The horizontal beam of a gantry hangs on two lifting carriages, and this plate joins it to one of them.

Datum is the middle of the carriage's face, which is upright, 105 mm high and 90 mm wide. It has M5 threads, 11 mm deep, at heights ±11.5 and ±44.5, each at 35.5 mm left and right.

The beam is a rail 45 mm high with a flat back. It has two slots, 32 mm apart in height, for M4 nuts. On its centreline, 25 mm left and right of the carriage's middle, are a 4.02 mm hole and a slot, 7 mm deep, for 4 x 16 mm dowels. The beam's height on the carriage is yours to choose.

The beam is fitted to the plates first, then offered up to the carriages from the front. Its motor bracket goes on after that: it hangs below one end of the beam, from 36.75 mm outside the carriage's middle. Each side carries about 50 N. Indoors; 200 a year.

The carriage screws must be reached with the beam already in place, so their heads have to lie above and below its 45 mm. The threads at +44.5 and -11.5 are 56 mm apart and do that: their 9.5 mm counterbores clear the rail by 0.75 mm. At the motor's end the bracket covers 3 mm of the lower outer head, so that screw is tightened before the bracket goes on, and the bracket comes off first if the beam is to be removed. This puts the beam's centre 16.5 mm above the carriage's middle.

I mill the plate from 6061-T6, 90 x 72 x 12 mm. The thickness lets screws be sunk from both sides. The M4 heads lie 5.5 mm deep at the back and do not touch the carriage. The M5 counterbores are 5 mm deep at the front, and M5 x 16 screws enter 9 mm of the 11 mm thread.

Two dowels, pressed in and 4 mm proud, fix the beam's place along its length and help carry its weight. The slot forgives their spacing.

CAD program (CadQuery, mm):

```python
"""Adapter plate. x up, z from the carriage toward the beam.

The origin is the middle of the plate's back, 16.5 mm above the middle of the carriage's face.
"""

import cadquery as cq

CLEAR = {3: 3.4, 4: 4.5, 5: 5.5}
COUNTERBORE = {3: 6, 4: 8, 5: 9.5}
SINK = {3: 3.3, 5: 5}  # depth of a counterbore
SLOT_Y = 16
CARRIAGE_W = 90
CARRIAGE_R = 3
TOOL_X, TOOL_Y = (-44.5, -11.5, 11.5, 44.5), 35.5  # tool face: eight M5
ADAPTER_H, ADAPTER_T, ADAPTER_SCREW_Y = 72, 12, 20
NUT_GRIP = 6.5  # under the head of each screw into a slot nut
DOWEL_SEAT_D = 3.98  # in the plates, reamed undersize for the press fit
ADAPTER_DOWELS = (-25, 25)

plate = (
    cq.Workplane("XY")
    .rect(ADAPTER_H, CARRIAGE_W)
    .extrude(ADAPTER_T)
    .edges("|Z")
    .fillet(CARRIAGE_R)
    .faces(">Z")
    .workplane()
    .rarray(TOOL_X[3] - TOOL_X[1], 2 * TOOL_Y, 2, 2)
    .cboreHole(CLEAR[5], COUNTERBORE[5], SINK[5])
    .faces("<Z")
    .workplane()
    .rarray(2 * SLOT_Y, 2 * ADAPTER_SCREW_Y, 2, 2)
    .cboreHole(CLEAR[4], COUNTERBORE[4], ADAPTER_T - NUT_GRIP)
    .faces(">Z")
    .workplane()
    .pushPoints([(0, y) for y in ADAPTER_DOWELS])
    .hole(DOWEL_SEAT_D)
)

result = plate
```
